- Closes the sides of a drone's electronics bay against rain and spray.
- Datum: the centre of the lower plate's top face. The plate is an octagon; half-widths are 152.3 (sides), 170.8 (nose and tail) and 164.8 mm (diagonals).
- M3 screws into the plate at (±146, ±55).
- Arm clamps stand on the lower plate, out to 152 mm on the diagonals.
- An upper plate inside, 50 to 52.5 mm up: half-widths 150.5, 166 and 158 mm.
- The lid's skirt hangs outside, down to 56 mm; inside half-widths there are 156.3, 174.8 and 168.8 mm. Lid brackets cross above 61.5 mm.
- Four arms leave on the diagonals, rising 2°, 26.9 mm up at 168 mm out. Their seals need 46 mm holes.
- Nose: a 24 mm camera barrel 20 mm up; M3 screws at ±42 mm, 35 mm up.
- 200 a year; low tooling cost.

An open tub with thin walls, needed 200 times a year, suits thermoformed ABS: one simple tool and a trim. The finished wall is 2 mm, and it is painted.

The walls lean out 3° from plate to rim. That frees the part from its tool, and it lets the shell clear the upper plate while its base matches the lower one. The rim stands 61 mm up, so the lid's skirt overlaps it by 5 mm and sheds rain outside.

Most of the floor is trimmed away. A 12 mm flange remains to stiffen the base and take the four plate screws, and the opening leaves the plate free for clamps and electronics. The base edge is rounded 2.5 mm outside.

The arm holes are cut square to the leaning wall, so each seal sits flat. The camera hole is 24.5 mm, and all screw holes are 3.4 mm.

The part in build123d (millimetres):

```python
"""Lower shell. The lower plate's top face, the brief's datum, lies at z = 444; the nose points to -y."""

import math
from functools import cache
from build123d import *

CLEAR = {3: 3.4, 4: 4.5, 5: 5.5, 6: 6.6}  # ISO 273 medium
ARMS = {"front left": 225, "front right": 315, "rear right": 45, "rear left": 135}
ARM_Z, DIHEDRAL = 465, 2
PLATE_Z = 444
FLANGE_SCREWS = [(x, y) for x in (-146, 146) for y in (-55, 55)]
BODY_X, BODY_Y, BODY_DIAGONAL = 155.5, 174, 168  # lower shell at its rim: side, nose and arm faces
SHELL_T, SHELL_DRAFT, SHELL_RIM, SHELL_CORNER, SHELL_FLANGE, SHELL_EDGE = 2, 3, 505, 16, 12, 2.5
SEAL_HOLE = 46
CAMERA_Z = 464
CAMERA_D = 24
CAMERA_SCREW = (42, 479)
sin, cos, tan = (lambda a, f=f: f(math.radians(a)) for f in (math.sin, math.cos, math.tan))


def mirrored(half):
    """A closed outline from its half on the +x side."""
    return [*half, *((-x, y) for x, y in reversed(half))]


def outline(points, inset=0.0, corner=0.0, plane=Plane.XY):
    """A polygon on a plane, with its sides moved in and its corners rounded."""
    if sum(a[0] * b[1] - b[0] * a[1] for a, b in zip(points, [*points[1:], points[0]])) < 0:
        points = points[::-1]
    with BuildSketch(plane) as sketch:
        Polygon(*points, align=None)
        if inset:
            offset(amount=-inset, kind=Kind.INTERSECTION)
        if corner:
            fillet(sketch.vertices(), corner)
    return sketch.sketch


def octagon(side, nose, arm):
    """The body's plan from the distances of its side, nose and arm faces."""
    reach = arm * math.sqrt(2)
    return mirrored([(reach - nose, -nose), (side, side - reach), (side, reach - side), (reach - nose, nose)])


def body_plan(z, inset=0.0):
    """The lower shell's outside at a height."""
    inset += (SHELL_RIM - z) * tan(SHELL_DRAFT)
    return outline(octagon(BODY_X - inset, BODY_Y - inset, BODY_DIAGONAL - inset), corner=max(SHELL_CORNER - inset, 8), plane=Plane.XY.offset(z))


def wall_at(distance, z):
    return distance - (SHELL_RIM - z) * tan(SHELL_DRAFT)


def tub(inset, top):
    with BuildPart() as part:
        loft([body_plan(PLATE_Z + inset, inset), body_plan(top, inset)], ruled=True)
        fillet(part.faces().sort_by(Axis.Z)[0].edges(), SHELL_EDGE - inset)
    return part.part


def seal_place(heading):
    """On the shell's outside where the arm passes, z square to the wall."""
    z = ARM_Z + BODY_DIAGONAL * tan(DIHEDRAL)
    return Rot(0, 0, heading) * Pos(wall_at(BODY_DIAGONAL, z), 0, z) * Rot(0, 90 + SHELL_DRAFT, 0)


def nose_place(x, z):
    """On the outside of the nose, z pointing out and y up."""
    return Pos(x, -wall_at(BODY_Y, z), z) * Rot(90 + SHELL_DRAFT, 0, 0)


@cache
def make_lower_shell():
    with BuildPart() as part:
        add(tub(0, SHELL_RIM))
        add(tub(SHELL_T, SHELL_RIM + 1), mode=Mode.SUBTRACT)
        extrude(body_plan(PLATE_Z, SHELL_FLANGE), amount=SHELL_T + 1, both=True, mode=Mode.SUBTRACT)
        with Locations(*[seal_place(a) for a in ARMS.values()]):
            Cylinder(SEAL_HOLE / 2, 8, mode=Mode.SUBTRACT)
        with Locations(nose_place(0, CAMERA_Z)):
            Cylinder(CAMERA_D / 2 + 0.25, 8, mode=Mode.SUBTRACT)
        with Locations(*[nose_place(s * CAMERA_SCREW[0], CAMERA_SCREW[1]) for s in (-1, 1)], *[Pos(x, y, PLATE_Z) for x, y in FLANGE_SCREWS]):
            Cylinder(CLEAR[3] / 2, 8, mode=Mode.SUBTRACT)
    return part.part


result = make_lower_shell()
```
